We need 6,000 rear housings a year for a servo motor, each to carry the rear bearing and two cable connectors and to house an encoder, at about 110 °C, free of dust. From the joint face on a tube 98.3 mm square and of 90 mm bore, its corners cut back for mounting bolts on a 115 mm circle, with M4 threads at (±26, -44.7) and (±44.7, 26) mm and a 3 mm pin at (-18, -44.6), a 40 x 12 mm bearing lies from 8 mm before the face to 4 mm behind it, free to slide against a spring that needs a 2 mm gap and pushes with 105 N; its radial load is 200 N. The shaft's 14 mm neck runs on through the housing to the encoder, which is 48.5 mm across, starts at 14.2 mm and rides on the shaft; a thin steel tether on M3 screws at (±30, 0), 10.5 mm behind the face, only keeps it from turning; the connectors, 27.5 mm square with M2.5 screws 22 mm apart, sit 49.15 mm above the axis, 17.5 mm back and 20.4 mm to each side, fed by leads from the winding and from an M4 earth screw, and a cover closes the rear at 34.9 mm.

So many faces, posts and hollows in one piece call for a die casting, in A380. The spigot and bearing seat are turned together, so the bearing follows the tube's axis; the spigot has 0.06 mm of play and an O-ring groove.

The bearing seat runs on to a step at 6 mm, which gives the spring its gap. Behind the winding a wall from 5.5 to 9 mm closes the bearing side, with two 10 mm windows for grommets and leads, and a 16 mm hole that clears the shaft by 1 mm all round. Two posts rise from it to 10.5 mm for the encoder's tether, and a third takes the earth screw.

The top is a block about 72 mm wide, milled flat, with a 15 mm recess to centre each connector. Four stops stand 1 mm above the rim, so the cover's gasket is squeezed by a set amount. They are counterbored 3 mm deep, which gives the short M3 cover screws some length to stretch.

CAD program (CadQuery, mm):

```python
"""Rear housing."""

import math
import cadquery as cq

FRAME = 98.3
HALF = FRAME / 2
STOCK = 0.6  # on the machined faces of the castings
LEAD_IN = 0.5
TIE_NEAR, TIE_FAR = 26, 44.7  # M4 screws that hold the end castings
REAR_DOWEL = (-18, -44.6)
DOWEL_DEPTH = 4.5
DOWEL_CLEARANCE = 3.2  # in the castings: the spigot centres them, and the dowel only clocks them
SPIGOT_PLAY = 0.06
O_GROOVE_W = 2
O_GROOVE_DEPTH = 1.2
TAP_DRILL = {2: 1.6, 2.5: 2.05, 3: 2.5, 4: 3.3, 6: 5}
CLEARANCE = {2: 2.4, 2.5: 2.9, 3: 3.4, 4: 4.5}
REAR_BEARING = (17, 24.4, 40, 12)  # 6203
TUBE_END_X = 105
RIB_EDGE, RELIEF_AT, RELIEF_R = 30.1, 31, 9.6
STATOR_BORE = 90
REAR_L, REAR_FOOT_T, BLOCK_HALF = 33.9, 4, 36.1
REAR_SPIGOT_L, REAR_GROOVE_Z, REAR_HUB_L = 5, -3.2, 9
WALL_FRONT_Z, WALL_BACK_Z, SPRING_SEAT_Z = 5.5, 9, 6  # bearing wall
WINDOW_Y = 27
WINDOW_D = 10
POST_X, POST_Z = 30, 10.5  # tether posts
EARTH_AT = (0, 35)
EARTH_Z = 13
LEAD_HOLE_D, LEAD_HOLE_DEPTH = 13, 9
COVER_STOP_H = 1
COVER_STOP_D = 5.4
UPPER_SCREW_X, UPPER_SCREW_Y, LOWER_SCREW_X, LOWER_SCREW_Y = 31.5, 37, 43, -22.8
COVER_THREAD_L = 9.5
COVER_DRILL_L = 11.5
COVER_RELIEF_L = 3  # the stops are counterbored, so that each screw stretches over 1.5 diameters
SWIVEL_X = 122.5
SWIVEL_Y = 20.4
BASE_SCREW_GAP = 22
BASE_THREAD_L, BASE_DRILL_L = 5, 5.8
BASE_RECESS_D = 15
BASE_RECESS_DEPTH = 1.8
NECK_D = 14


def mirrored(half):
    """An outline from its right half."""
    return half + [(-x, *rest) for x, *rest in reversed(half)]


def corner_arc(before, corner, after, radius):
    """Start, middle and end of the arc that rounds a corner."""
    back, ahead = (before - corner).normalized(), (after - corner).normalized()
    half_angle = back.getAngle(ahead) / 2
    reach = radius / math.tan(half_angle)
    middle = corner + (back + ahead).normalized() * (radius / math.sin(half_angle) - radius)
    return corner + back * reach, middle, corner + ahead * reach


def outline(corners, plane):
    """A closed wire on a workplane through corners (x, y) or (x, y, radius)."""
    points = [cq.Vector(c[0], c[1]) for c in corners]
    arcs = [
        corner_arc(points[k - 1], points[k], points[(k + 1) % len(points)], c[2]) if len(c) > 2 else (points[k],)
        for k, c in enumerate(corners)
    ]
    wire = plane.moveTo(arcs[-1][-1].x, arcs[-1][-1].y)
    for arc in arcs:
        wire = wire.lineTo(arc[0].x, arc[0].y)
        if len(arc) > 1:
            wire = wire.threePointArc((arc[1].x, arc[1].y), (arc[2].x, arc[2].y))
    return wire.close()


def turned(corners):
    """A solid of revolution about z from corners (radius, z)."""
    return outline(corners, cq.Workplane("XZ")).revolve(360, (0, 0, 0), (0, 1, 0))


def blind_hole(d, depth):
    """A blind hole that enters at z = 0 and ends in the drill's point."""
    return turned([(0, 0), (d / 2, 0), (d / 2, -depth), (0, -depth - 0.18 * d)])


def tapped_hole(d, thread_length, drill_length):
    drill = TAP_DRILL[d]
    return turned([
        (0, 0), (d / 2, 0), (d / 2, -thread_length), (drill / 2, -thread_length),
        (drill / 2, -drill_length), (0, -drill_length - 0.18 * drill),
    ])


def level(z):
    return cq.Workplane("XY", origin=(0, 0, z))


def copies(shape, places):
    """A shape at each point of a workplane."""
    return places.eachpoint(lambda loc: shape.moved(loc), True)


REAR_TIES = mirrored([(TIE_NEAR, -TIE_FAR), (TIE_FAR, TIE_NEAR)])
COVER_SCREWS = mirrored([(LOWER_SCREW_X, LOWER_SCREW_Y), (UPPER_SCREW_X, UPPER_SCREW_Y)])
POSTS = [(POST_X, 0), (-POST_X, 0)]
WINDOWS = [(SWIVEL_Y, WINDOW_Y), (-SWIVEL_Y, WINDOW_Y)]
CORNER_RELIEF = [
    (HALF, RIB_EDGE, 0.8), (HALF - 3.5, RELIEF_AT, 3), (RELIEF_AT, RELIEF_AT, RELIEF_R),
    (RELIEF_AT, HALF - 3.5, 3), (RIB_EDGE, HALF, 0.8),
]
REAR_BODY_FRONT = [
    (20.8, -48.8, 1.5), (21.4, -40.5, 3), (33, -31, 3), (48, -29.8, 1), (48.8, -27.5, 2),
    (48.8, -17.5), (47.9, -14.5), (48.8, -11.5), (48.8, 11.5), (47.9, 14.5), (48.8, 17.5),
    (48.8, 21, 1.2), (40, 21.6, 2.5), (35.8, 31, 3), (35.8, 50.1, 1.5),
]
REAR_BODY_BACK = [
    (17.8, -47.2, 1.5), (20.4, -39.5, 3), (32, -29.5, 3), (45.5, -27.8, 1.5), (47.3, -23, 4),
    (47.3, -14.8), (47.2, -14.5), (47.3, -14.2), (47.3, 14.2), (47.2, 14.5), (47.3, 14.8),
    (47.3, 17.8, 1.5), (39.2, 20, 2.5), (35.3, 30.5, 3), (35.3, 49.6, 1.5),
]
CHAMBER = [
    (15.5, -44.2, 3), (17.7, -37.7, 3), (30.5, -26.4, 3), (38.8, -25.3, 2), (38.8, -19.2, 2.5), (44.2, -18, 2),
    (44.2, 15.2, 2), (36.8, 17.3, 3), (32.6, 28.5, 3), (27.3, 32, 3), (27.3, 44.6, 3),
    (14, 44.6, 2), (11.4, 42, 2), (7.4, 42, 2), (4.8, 44.6, 2),  # a rib keeps the connector's inner screw holes blind
]
LOBE_CORES = [(43.4, -24.2, 6, 22), (44.8, 15.6, 3, 6), (*REAR_DOWEL, 3, 6)]  # x, y, diameter, depth; the last is drilled out for the dowel
BLOCK_CORE = [(8.8, 47.4, 0.8), (28.8, 36.4, 1.2), (28.8, 47.4, 1.5)]


def rear_housing_casting():
    seat_r, spigot_r = REAR_BEARING[2] / 2, STATOR_BORE / 2
    foot = [(x, -y, r) for x, y, r in reversed(CORNER_RELIEF)] + CORNER_RELIEF[:2] + [(BLOCK_HALF, RELIEF_AT, 4), (BLOCK_HALF, HALF + 1.2, 1.5)]
    front = outline(mirrored(REAR_BODY_FRONT), level(REAR_FOOT_T)).val()
    back = outline(mirrored(REAR_BODY_BACK), level(REAR_L)).val()
    casting = cq.Workplane(obj=cq.Solid.makeLoft([front, back], True))
    # Encoder chamber
    casting = casting.cut(outline(mirrored(CHAMBER), level(REAR_L)).extrude(WALL_BACK_Z - REAR_L, taper=1.5))
    casting = casting.edges(
        cq.selectors.BoxSelector((-HALF, -HALF, WALL_BACK_Z - 0.1), (HALF, HALF, WALL_BACK_Z + 0.1))
    ).fillet(1)
    casting = casting.union(outline(mirrored(foot), level(-STOCK)).extrude(REAR_FOOT_T + STOCK, taper=1.5))
    # Spigot, bearing hub and the trough for the winding's leads
    casting = casting.union(turned([
        (0, -REAR_HUB_L), (seat_r + 5, -REAR_HUB_L), (seat_r + 5, -REAR_SPIGOT_L), (spigot_r + 0.4, -REAR_SPIGOT_L), (spigot_r + STOCK, 0), (0, 0),
    ]))
    casting = casting.cut(turned([
        (seat_r + 3.5, -REAR_HUB_L - 1), (seat_r + 4, WALL_FRONT_Z, 1.5), (spigot_r - 3.5, WALL_FRONT_Z, 1), (spigot_r - 2.2, -REAR_HUB_L - 1),
    ]))
    casting = casting.cut(turned([
        (0, -REAR_HUB_L), (seat_r - 0.35, -REAR_HUB_L), (seat_r - 0.75, SPRING_SEAT_Z - STOCK, 0.8), (seat_r - 4, SPRING_SEAT_Z - STOCK),
        (seat_r - 5.2, SPRING_SEAT_Z + 0.3, 1), (NECK_D / 2 + 1.2, SPRING_SEAT_Z + 0.3), (NECK_D / 2 + 1, WALL_BACK_Z), (0, WALL_BACK_Z),
    ]))
    # Ribs across the trough; the wide ones back the tether's posts and the earth boss
    rib_level = WALL_FRONT_Z + 0.5
    casting = casting.union(level(rib_level).polarArray(32.5, 0, 180, 3).rect(21, 7.5).extrude(-3, taper=5))
    casting = casting.union(level(rib_level).polarArray(32.5, 240, 60, 2).rect(21, 3).extrude(-3, taper=5))
    # The solid lobes are cored from the joint face
    for x, y, d, depth in LOBE_CORES:
        core = cq.Solid.makeCone(d / 2, d / 2 - depth * math.tan(math.radians(2.2)), depth)
        casting = casting.cut(copies(core, level(-STOCK).pushPoints([(x, y), (-x, y)])))
    block_core = outline(BLOCK_CORE, level(-STOCK)).extrude(7, taper=2.5)
    casting = casting.cut(block_core).cut(block_core.mirror("YZ"))
    # Tether posts and earth boss
    for spots, d, top in ((POSTS, 9, POST_Z), ([EARTH_AT], 9.5, EARTH_Z)):
        post = cq.Solid.makeCone(d / 2, d / 2 - 0.25, top + STOCK - WALL_BACK_Z)
        casting = casting.union(copies(post, level(WALL_BACK_Z).pushPoints(spots)))
    stop = cq.Solid.makeCone(COVER_STOP_D / 2, COVER_STOP_D / 2 - 0.1, COVER_STOP_H + STOCK)
    return casting.union(copies(stop, level(REAR_L).pushPoints(COVER_SCREWS)))


seat_r, spigot_r = REAR_BEARING[2] / 2, (STATOR_BORE - SPIGOT_PLAY) / 2
cover_z = REAR_L + COVER_STOP_H
housing = rear_housing_casting()
# Joint face, spigot and O-ring groove
housing = housing.cut(turned([
    (FRAME, 0), (spigot_r, 0), (spigot_r, 1 - REAR_SPIGOT_L), (spigot_r - LEAD_IN, -REAR_SPIGOT_L), (FRAME, -REAR_SPIGOT_L),
]))
groove_r = STATOR_BORE / 2 - O_GROOVE_DEPTH
housing = housing.cut(
    level(REAR_GROOVE_Z).circle(FRAME / 2).circle(groove_r).extrude(O_GROOVE_W)
)
# Seat of the floating bearing
housing = housing.cut(turned([
    (0, -REAR_HUB_L), (seat_r + LEAD_IN, -REAR_HUB_L), (seat_r, 1 - REAR_HUB_L), (seat_r, SPRING_SEAT_Z), (0, SPRING_SEAT_Z),
]))
# Cover stops and connector face
housing = housing.intersect(
    cq.Workplane("XY", origin=(0, HALF - 2 * FRAME, cover_z - FRAME))
    .box(2 * FRAME, 2 * FRAME, FRAME, centered=(True, False, False))
)
housing = housing.cut(level(0).pushPoints(REAR_TIES).circle(CLEARANCE[4] / 2).extrude(REAR_FOOT_T))
cover_hole = tapped_hole(3, COVER_THREAD_L, COVER_DRILL_L).val()
housing = housing.cut(copies(cover_hole, level(cover_z).pushPoints(COVER_SCREWS)))
housing = housing.cut(level(cover_z).pushPoints(COVER_SCREWS).circle(CLEARANCE[3] / 2).extrude(-COVER_RELIEF_L))
for spots, thread, top in ((POSTS, 3, POST_Z), ([EARTH_AT], 4, EARTH_Z)):
    housing = housing.cut(level(top).pushPoints(spots).circle(5).extrude(1))
    housing = housing.cut(level(top).pushPoints(spots).circle(thread / 2).extrude(-top))
housing = housing.cut(level(WALL_BACK_Z).pushPoints(WINDOWS).circle(WINDOW_D / 2).extrude(-WALL_BACK_Z))
housing = housing.cut(
    blind_hole(DOWEL_CLEARANCE, DOWEL_DEPTH).rotate((0, 0, 0), (1, 0, 0), 180).translate((*REAR_DOWEL, 0))
)
base_hole = tapped_hole(2.5, BASE_THREAD_L, BASE_DRILL_L).val()
for side in (1, -1):
    seat = cq.Workplane("ZX", origin=(side * SWIVEL_Y, HALF, SWIVEL_X - TUBE_END_X))
    housing = housing.cut(seat.circle(LEAD_HOLE_D / 2).extrude(-LEAD_HOLE_DEPTH))
    housing = housing.cut(seat.circle(BASE_RECESS_D / 2).extrude(-BASE_RECESS_DEPTH))
    housing = housing.cut(copies(base_hole, seat.rarray(BASE_SCREW_GAP, BASE_SCREW_GAP, 2, 2)))

result = housing
```
